- Brick pins plug into a toy robot's 2.2 mm side walls, but their lips open 6.3 mm behind the outer face. This part makes up the depth from inside.
- Datum: middle of the hole pattern on the wall's inner face; x fore and aft, y up.
- Holes, 4.9 mm: x = ±4, ±12 at y = ±20; and a column at the rear, x = 24, y = ±4, ±12. The other side is its mirror image.
- Two grooved rails, open below, take its edges: 58.5 mm apart at y = 0, each leaning in by 0.6° upwards. The groove is 1.25 mm deep at the top stop, y = 24.25, and about 2.1 mm at the rails' lower ends, y = −14.3. The lips that close the grooves reach 1.2 mm inward.
- The robot's ear snaps in from outside. Its 6.2 mm peg passes at y = −2.3, 4 mm ahead of the middle. Hooks above and below it, 5 and 4 mm wide and 1.1 mm thick, bend 0.45 mm toward the peg on their way in and need an edge 8.55 mm from its axis and 3.9 mm behind the wall.
- 40,000 a year, ideally from one mould.

The wall gives 2.2 mm of the depth and the pin's lip needs a little under 6.3 mm, so the sleeves are 3.9 mm long: 6.1 mm in all. Injection-moulded ABS suits sixteen small drafted tubes at this volume.

There are sixteen because I put a column of four at both ends, though each side uses only one. With the peg's opening stretched to a slot that covers 4 mm either way, the same plate fits left and right, and one mould is saved.

The slab follows the rails: about 58 mm wide, 1.2 mm thick at the top and 2.2 mm at the bottom, so it slides in loosely and comes tight only at the end. Its lower corners are cut off by 8 mm.

Ribs 1.2 mm thick tie the two rows of sleeves together and carry two bars, whose edges the hooks catch; the end columns stand on the slab alone. Each sleeve is 7.2 mm across, with a 0.3 mm lead-in at the wall, so a pin's nose finds its way even if the plate has sunk slightly.

The part in build123d (millimetres):

```python
"""Sleeve plate."""

from math import radians, tan
from build123d import *

SIDES = (-1, 1)  # right, left; the left side's holes and ear mirror the right's
FLIP = (180, 0, 0)
WIDTH = 86
WALL = 2.2
RIB = 1.2
DRAFT = 0.6  # degrees, on the deep faces
PLAY = 0.15
SLOPE = tan(radians(DRAFT))
PITCH = 8
PIN_D, PIN_DEPTH, PIN_Z, PIN_ROW, PIN_COLUMN = 4.9, 6.1, 58.3, 20, 24
PIN_LINE = [(k - 1.5) * PITCH for k in range(4)]
PIN_HOLES = [(y, z) for y in PIN_LINE for z in (PIN_ROW, -PIN_ROW)] + [(PIN_COLUMN, z) for z in PIN_LINE]
SLEEVES = PIN_HOLES + [(-PIN_COLUMN, z) for z in PIN_LINE]  # a column at each end lets one plate serve both sides
PLATE_T, PLATE_HALF, PLATE_HIGH, PLATE_CORNER, SLEEVE_D = 1.2, 29.2, 24.2, 8, 7.2  # sleeve plate
SNUG = 0.05
SLEEVE_L = PIN_DEPTH - WALL
LEAD_IN = 0.3
EAR_Y = -4
EAR_Z = 56
EAR_PEG_D = 6.2
HOOK_AT = 8.4
HOOK_T = 1.1
HOOK_ROOM = 1
HOOKS = ((90, 5), (-90, 4))  # direction and width at the wall: they differ, so that the ear goes in one way up
CATCH_AT = HOOK_AT + PLAY
UP = (Align.CENTER, Align.CENTER, Align.MIN)
DOWN = (Align.CENTER, Align.CENTER, Align.MAX)


def post(d, h):
    """A drafted boss on z = 0, d across at its tip."""
    with BuildPart() as boss:
        Cone(d / 2 + h * SLOPE, d / 2, h, align=UP)
    return boss.part


def pilot(d, depth):
    """A drafted hole with a lead-in, down from z = 0."""
    with BuildPart() as hole:
        Cone(d / 2 - depth * SLOPE, d / 2, depth, align=DOWN)
        Cone(d / 2 - LEAD_IN, d / 2 + LEAD_IN, 2 * LEAD_IN, align=DOWN)
    return hole.part


def hook_windows(outer, more):
    """An opening for each of an ear's hooks, out to the radius outer and wider than the hook by more."""
    inner = HOOK_AT - HOOK_T - HOOK_ROOM
    with BuildSketch() as openings:
        for angle, width in HOOKS:
            with PolarLocations((inner + outer) / 2, 1, angle):
                RectangleRounded(outer - inner, width + more, PLAY)
    return openings.sketch


def plate_blank(play=0, high=PLATE_HIGH):
    """A sleeve plate's slab, on the wall at z = 0. It narrows and thins toward its top, as the drafted rails do."""
    low = -PLATE_HIGH
    with BuildPart() as slab:
        with BuildSketch(Plane.YZ):
            Polygon((low, play), (high, play), *[(y, -PLATE_T - play - 2 * (PLATE_HIGH - y) * SLOPE) for y in (high, low)], align=None)
        extrude(amount=WIDTH / 2, both=True)
        with BuildSketch():
            Polygon(*[(side * (PLATE_HALF + play - y * SLOPE), y) for side, y in ((-1, low), (1, low), (1, high), (-1, high))], align=None)
        extrude(amount=PIN_DEPTH, both=True, mode=Mode.INTERSECT)
    return slab.part


def sleeve_bores():
    """The sleeves' bores, each with a lead-in at the wall and the pin hole's size at the edge that the pin's lip catches."""
    with BuildPart() as bores:
        with Locations(*SLEEVES):
            add(pilot(PIN_D + 2 * SLEEVE_L * SLOPE, SLEEVE_L))
    return bores.part


# Deepens the pin holes of either side and catches the ear's hooks; z = 0 lies on the wall, y points up
# The rails hold it to 0.05 fore and aft; it may sink 0.2 on the ear's peg, and a pin's nose lifts it back by the sleeve's lead-in of 0.3
ear_y, inner, outer = EAR_Z - PIN_Z, PIN_LINE[2], PIN_LINE[3]
with BuildPart() as plate:
    add(plate_blank())
    chamfer(plate.edges().filter_by(Axis.Z).group_by(Axis.Y)[0], PLATE_CORNER)
    # Ribs tie the rows to the two bars that the hooks catch behind
    ribs = [((s * outer, 0), (RIB, 2 * PIN_ROW)) for s in SIDES]
    for end in SIDES:
        bar = ear_y + end * (CATCH_AT + RIB / 2)
        ribs += [((0, bar), (2 * outer, RIB)), *[((s * inner, (bar + end * PIN_ROW) / 2), (RIB, PIN_ROW - end * bar)) for s in SIDES]]
    for at, size in ribs:
        with BuildSketch():
            with Locations(at):
                Rectangle(*size)
        extrude(amount=SLEEVE_L, dir=(0, 0, -1), taper=DRAFT)
    with Locations(*[Location((x, y, 0), FLIP) for x, y in SLEEVES]):
        add(post(SLEEVE_D, SLEEVE_L))
    add(sleeve_bores(), mode=Mode.SUBTRACT)
    # Slots for the ear's peg and hooks, which lie ahead of the middle on either side
    with BuildSketch():
        with Locations((0, ear_y)):
            SlotCenterToCenter(2 * abs(EAR_Y), EAR_PEG_D + 2 * SNUG)
            add(hook_windows(CATCH_AT, 2 * abs(EAR_Y) + 1))
    extrude(amount=-SLEEVE_L, mode=Mode.SUBTRACT)

result = plate.part
```
